A toy bug needs a fang that a child tips up and down with a finger and that stays where it is left, holding its own few grams. It hangs between two side plates, 2.5 mm thick with inner faces 28 mm apart. Counted from the pivot, each plate has a 3 mm hole at (0, 0), inside a cup of 6.6 mm bore that reaches 3.6 mm inwards and holds an O-ring of 4 × 1.5 mm, and a 3.4 mm wide slot on a 33 mm radius that allows 4° down and 9° up from a point 32.8 mm forward and 4 mm up; the tip must move at least 12 mm, and 20,000 are needed a year.

With 13° of swing, 12 mm of travel needs a tip at least 53 mm from the pivot. The lip lies 61.6 mm forward and 15.1 mm down, a radius of 63 mm, and moves 14 mm.

White ABS is moulded in one piece, blade, trunnions and pegs together. The blade is 20 mm wide, so it passes between the cups, which stand 20.8 mm apart. It is 2.9 mm thick along the arm, thins to 1 mm at the lip, and tapers from its middle to both edges for draft.

The 4.2 mm trunnions leave 1.2 mm in the cups for the 1.5 mm cord. That squeeze of a fifth gives the friction that holds the setting. Beyond them, 2.8 mm pegs run in the pivot holes. Pads round the guide pegs end 0.2 mm short of each plate and take a push from the side.

CAD program (build123d, mm):

```python
"""Scoop. The white fang, set by hand. An O-ring, squeezed by a fifth between each trunnion and its cup, keeps the setting; the guide pads take a push from the side."""

import math
from build123d import *

DRAFT = 0.6
SLOPE = math.tan(math.radians(DRAFT))
EDGE_BREAK = 0.3
END_PLAY = 0.2
PLATE_Y, PLATE_T = 14, 2.5
PLATE_OUT = PLATE_Y + PLATE_T
SCOOP_GUIDE = (32.8, 4)
SCOOP_BLADE = [(0, 0), (16, 2), SCOOP_GUIDE, (40.3, 2.9), (46.8, -0.6), (50.8, -5.6), (55.3, -11.6), (61.6, -15.1)]  # its arm, between the plates
SCOOP_WALLS = (2.9,) * 11 + (2.8, 2.7, 2.6, 2.5, 2.3, 2, 1.8, 1.6, 1.3, 1)
SCOOP_W = 20
SCOOP_PEG_D = 2.8
PIVOT_PEG_Y = 15.9
TRUNNION_D = 4.2
GUIDE_PAD = (8, 3.6)


def turned(profile):
    """A solid of revolution from (radius, z) corners."""
    with BuildPart() as part:
        with BuildSketch(Plane.XZ):
            Polygon(*profile, align=None)
        revolve(axis=Axis.Z)
    return part.part


def blade_section(z):
    """The blade thins from its guide to its lip, and by the draft toward its edges."""
    middle = Edge.make_spline([Vector(*p, z) for p in SCOOP_BLADE], tangents=[Vector(*SCOOP_GUIDE), Vector(1, -0.25)])
    halves = [(k / (len(SCOOP_WALLS) - 1), wall / 2 - abs(z) * SLOPE) for k, wall in enumerate(SCOOP_WALLS)]
    top, under = [Edge.make_spline([middle @ t + (middle % t).cross(Vector(0, 0, way)) * half for t, half in halves]) for way in (1, -1)]
    return Face(Wire([top, Edge.make_line(top @ 1, under @ 1), under, Edge.make_line(under @ 0, top @ 0)]))


def rod(d, length):
    with BuildPart() as part:
        Cylinder(d / 2, length)
        chamfer(part.edges().filter_by(GeomType.CIRCLE), EDGE_BREAK)
    return part.part


seat, peg, shoulder = TRUNNION_D / 2, SCOOP_PEG_D / 2, PLATE_Y - END_PLAY
trunnion = [(seat, shoulder - EDGE_BREAK), (seat - EDGE_BREAK, shoulder), (peg, shoulder), (peg, PIVOT_PEG_Y - EDGE_BREAK), (peg - EDGE_BREAK, PIVOT_PEG_Y), (0, PIVOT_PEG_Y)]
with BuildPart() as scoop:
    loft([blade_section(z) for z in (-SCOOP_W / 2, 0, SCOOP_W / 2)], ruled=True)
    with BuildSketch() as pad:
        with Locations(SCOOP_GUIDE):
            SlotOverall(*GUIDE_PAD)
    extrude(pad.sketch, amount=shoulder, both=True, taper=DRAFT)
    add(Rot(0, 0, 180) * turned([*[(r, -z) for r, z in trunnion[::-1]], (seat + shoulder * SLOPE, 0), *trunnion]))
    add(Pos(*SCOOP_GUIDE) * rod(SCOOP_PEG_D, 2 * PLATE_OUT))

result = scoop.part
```
